The output coil of a 1 kVA transformer goes on over a finished, insulated primary. Datum: the coil's axis and mid-height.

- It starts on a rounded rectangle of 81.3 x 97.7 mm with 16 mm corners.
- The flanges are 70 mm apart. Leave at least 1.5 mm at each end for insulating tape.
- Radial room on the long sides: 8 mm.
- The core gives 1 V a turn. Unloaded voltages needed: 217, 229 and 240 V.
- Most current: 4.78 A, at no more than 3.5 A/mm².
- Ends and taps leave at the top, on one short side.
- Tape covers the top 12 mm; the rest must shed heat. The short sides face free air; the long sides stand in the core's windows, behind film shields.
- 20,000 a year, layer wound by machine.

I need 240 turns, tapped at 217 and 229. Enamelled copper of 1.32 mm has 1.37 mm² and carries 4.78 A at 3.5 A/mm². The neighbouring sizes both fail: 1.25 mm wire would run at 3.9 A/mm², and 1.4 mm wire fits only 45 turns between the end tapes, so it needs a sixth layer and about 9 mm of depth.

With 0.07 mm of enamel, 48 turns stand 66.7 mm high, leaving 1.6 mm at each end for tape. Five whole layers, each with 0.04 mm of film, build 7.15 mm. Whole layers keep the outside level, so the tape over the top lies flat, except on the short side where the leads leave: both taps are in the fifth layer, and their leads cross it and lift the tape. Below that tape the outer turns have no further wrap. On the short sides they give their heat straight to the air; the long sides, about a third of the girth, shed less, into the narrow gap before the shields.

The part in CadQuery (millimetres):

```python
"""Secondary. Its leads and taps, and the swell where they cross the turns, are not drawn."""

import cadquery as cq

STACK = 66.6
BOBBIN_H = 74
CHEEK = 2
TUBE_W = 54.2
TUBE_D = STACK + 4
TUBE_R = 2.5
COIL_H = BOBBIN_H - 2 * CHEEK
WINDINGS = {
    "Inner primary": (260, 5, 1.25, 4.15),  # 0 to 260 V
    "Middle primary": (220, 4, 1, 2.7),  # on to 400, 420, 460 and 480 V
    "Outer primary": (120, 2, 0.85, 1.8),  # on to 600 V
    "Secondary": (240, 5, 1.32, 4.78),  # 217, 229 and 240 turns give 209, 220 and 231 V under load
}
ENAMEL_T, LAYER_FILM, BARRIER_T = 0.07, 0.04, 0.4  # enamel on the diameter; film over each layer; four wraps of film
BAND_T, BAND_H, TURN_RISE = 0.4, 12, 0.1  # tape over the lead-outs
ROOMS = {name: (layers * (wire + ENAMEL_T + LAYER_FILM), turns / layers * (wire + ENAMEL_T))
         for name, (turns, layers, wire, _) in WINDINGS.items()}
PRIMARIES = list(WINDINGS)[:-1]
COIL = {**{name: ROOMS[name] for name in PRIMARIES}, "Barrier": (BARRIER_T, COIL_H), "Secondary": ROOMS["Secondary"], "Band": (BAND_T, BAND_H)}


def build_under(name):
    """How far a winding's inside stands off the tube."""
    names = list(COIL)
    return sum(COIL[n][0] for n in names[:names.index(name)])


under, (build, height) = build_under("Secondary"), COIL["Secondary"]
inner = TUBE_W / 2 + under
outer, low, high, turn = inner + build, -height / 2, height / 2, WINDINGS["Secondary"][2] + ENAMEL_T
bare = int((COIL_H / 2 - BAND_H - low) / turn) + 1
band = low + bare * turn

radius = TUBE_R + under
flat_x, flat_y = inner - radius, TUBE_D / 2 + under - radius  # where the straight sides end
eye = (
    cq.Workplane("XY")
    .moveTo(inner, -flat_y)
    .lineTo(inner, flat_y)
    .tangentArcPoint((-radius, radius))
    .lineTo(-flat_x, flat_y + radius)
    .tangentArcPoint((-radius, -radius))
    .lineTo(-inner, -flat_y)
    .tangentArcPoint((radius, -radius))
    .lineTo(flat_x, -flat_y - radius)
    .tangentArcPoint((inner, -flat_y), relative=False)
    .wire()
)

profile = cq.Workplane("XZ", origin=(0, -flat_y, 0)).moveTo(outer - TURN_RISE, low)
for i in range(bare):  # the outer layer, below the band
    profile = profile.threePointArc((outer, low + (i + 0.5) * turn), (outer - TURN_RISE, low + (i + 1) * turn))
winding = (
    profile
    .lineTo(outer, band)
    .lineTo(outer, high)
    .lineTo(inner, high)
    .lineTo(inner, low)
    .close()
    .sweep(eye)
)

result = winding
```
